A frameless oven cabinet, 580 wide, 360 deep and 430 high (mm), needs its rear and underside closed. Datum: outer lower rear corner on the hinge side; x across, y forward, z up.
- Side walls at x = 0 and 580 and a partition at x = 462 lie on it with 14 mm flanges, the partition's pointing to x = 448. It also joins the front wall, inner face y = 359, and the top.
- Rear cover 424 × 389, flush, centred at x 231, z 215.
- Power panel: opening 56 × 106, corners 6, at x 513.5, z 104. M4 earth screw: x 474.5, z 106.
- Bay air leaves above z 240 through at least 3,000 mm², in gaps under 6 mm.
- From below, M6 foot screws at x 30 and 550, y 30 and 330, under 4 mm corner plates; M5 screws at x 213 and 249, y 49, for the chamber's rear bracket. It stands on a 1.5 mm steel angle, 25 high, welded to the floor and reaching from side wall to partition.
- Load: 41 kg oven, 10 kg contents.
- 2,000 a year.

Two faces of the cabinet meet along a 580 mm edge. I make them from one sheet of 1 mm DC01, laser-cut and folded to an L, so that edge needs no weld. The steel spot-welds well, and powder coat protects it, except on the earth screw's seat inside the rear wall: that is masked, as its toothed washer must bite bare steel. The corner plates spread the feet's load and the angle carries the chamber's rear, so the floor can stay 1 mm thick.

Along the floor's front edge two tabs stand 14 mm above the floor and lap inside the front wall for spot welds. They stop 2 mm short of the flanges of partition and bay side, so no lap is three sheets thick.

The rear opening is 426.4 × 391.4, which leaves 1.2 mm round the cover. Beside it 17.8 mm of wall remains on the hinge side, enough for the 14 mm flange.

Twelve slots of 60 × 5 give about 12 × 295 = 3,500 mm² for the air and are too narrow for a finger. The foot holes are 8.7 mm and the M5 holes 5.5 mm.

The part in build123d (millimetres):

```python
"""Back and floor. The solid's origin is the brief's datum; MID_Z, SLOT_Z, POWER_Z and the height in EARTH_AT count from the table, FOOT_H lower."""

from build123d import *

WIDTH, HEIGHT = 580, 430
DEPTH = 360
FOOT_H, FOOT_INSET = 32, 30
MID_X, MID_Z = 231, FOOT_H + HEIGHT / 2  # axis of chamber, door and rear cover
SKIN = 1
LAP = 14
PARTITION_X = 2 * MID_X  # the face toward the service bay
CLEAR = {3: 3.4, 3.5: 4, 4: 4.5, 5: 5.5, 6: 6.6, 10: 11, 16: 16.3}  # clearance holes by thread
CLINCH = {3: (4.2, 6.3, 1.5), 4: (5.4, 7.9, 2), 5: (6.4, 8.7, 2), 6: (8.7, 11, 4)}  # clinch nuts: hole, body, height
FEET = [(x, y) for x in (FOOT_INSET, WIDTH - FOOT_INSET) for y in (FOOT_INSET, DEPTH - FOOT_INSET)]
COVER_W, COVER_H, COVER_GAP = 424, 389, 1.2  # the cover's corner reliefs are left open
REAR_X = 513.5  # vent slots and power panel
SLOT_L, SLOT_W, SLOT_PITCH, SLOTS, SLOT_Z = 60, 5, 10.25, 12, 337
POWER_Z = 136
POWER_CUT = (56, 106, 6)
EARTH_AT = (474.5, 138)
BRACKET_HOLES = 36
BRACKET_SCREW_Y = 49
PIVOT_X = 22
HINGE_FROM = -21
HINGE_TO = 31
HINGE_W = HINGE_TO - HINGE_FROM
HINGE_X = PIVOT_X + (HINGE_FROM + HINGE_TO) / 2
CUT = Mode.SUBTRACT


def bent(points, t, r=None):
    """Section of folded sheet: the points follow one face, the metal lies to their left, r is the inside radius."""
    r = r or t
    line = [Vector(p) for p in points]
    ways = [(b - a).normalized() for a, b in zip(line, line[1:])]
    lefts = [Vector(-way.Y, way.X) for way in ways]
    other = [p + (a + b) * (t / (1 + a.dot(b))) for p, a, b in zip(line, lefts[:1] + lefts, lefts + lefts[-1:])]
    with BuildSketch() as section:
        Polygon(*line, *other[::-1], align=None)
        for k in range(1, len(line) - 1):
            outer, inner = (line[k], other[k]) if ways[k - 1].cross(ways[k]).Z > 0 else (other[k], line[k])
            fillet(section.vertices().sort_by_distance(outer)[0], r + t)
            fillet(section.vertices().sort_by_distance(inner)[0], r)
    return section.sketch


def cabinet_half():
    """An upright wall folded from a level one, whose far edge has two tabs that lap inside the other half."""
    tabs = [(HINGE_X + HINGE_W / 2 + LAP, PARTITION_X - LAP - 2), (PARTITION_X + 2, WIDTH - LAP - 2)]
    edge = DEPTH - SKIN
    with BuildPart() as half:
        extrude(Plane.YZ * bent([(0, HEIGHT), (0, 0), (edge, 0)], SKIN), WIDTH)
        for x0, x1 in tabs:
            with Locations(((x0 + x1) / 2, edge)):
                Box(x1 - x0 + 2 * SKIN, 5 * SKIN, 2 * SKIN, mode=CUT)  # bend reliefs
            extrude(Plane.YZ.offset(x0) * bent([(edge - LAP, 0), (edge, 0), (edge, LAP + SKIN)], SKIN), x1 - x0)
    return half.part


with BuildPart() as back:
    add(cabinet_half())
    with BuildSketch(Plane.XZ.shift_origin((0, 0, -FOOT_H))):
        with Locations((MID_X, MID_Z)):
            Rectangle(COVER_W + 2 * COVER_GAP, COVER_H + 2 * COVER_GAP)
        with Locations((REAR_X, SLOT_Z)), GridLocations(0, SLOT_PITCH, 1, SLOTS):
            SlotOverall(SLOT_L, SLOT_W)
        with Locations((REAR_X, POWER_Z)):
            RectangleRounded(*POWER_CUT)
        with Locations(EARTH_AT):
            Circle(CLEAR[4] / 2)
    extrude(amount=-SKIN, mode=CUT)
    with BuildSketch():
        with Locations(*FEET):
            Circle(CLINCH[6][0] / 2)
        with Locations((MID_X, BRACKET_SCREW_Y)), GridLocations(BRACKET_HOLES, 0, 2, 1):
            Circle(CLEAR[5] / 2)
    extrude(amount=SKIN, mode=CUT)

result = back.part
```
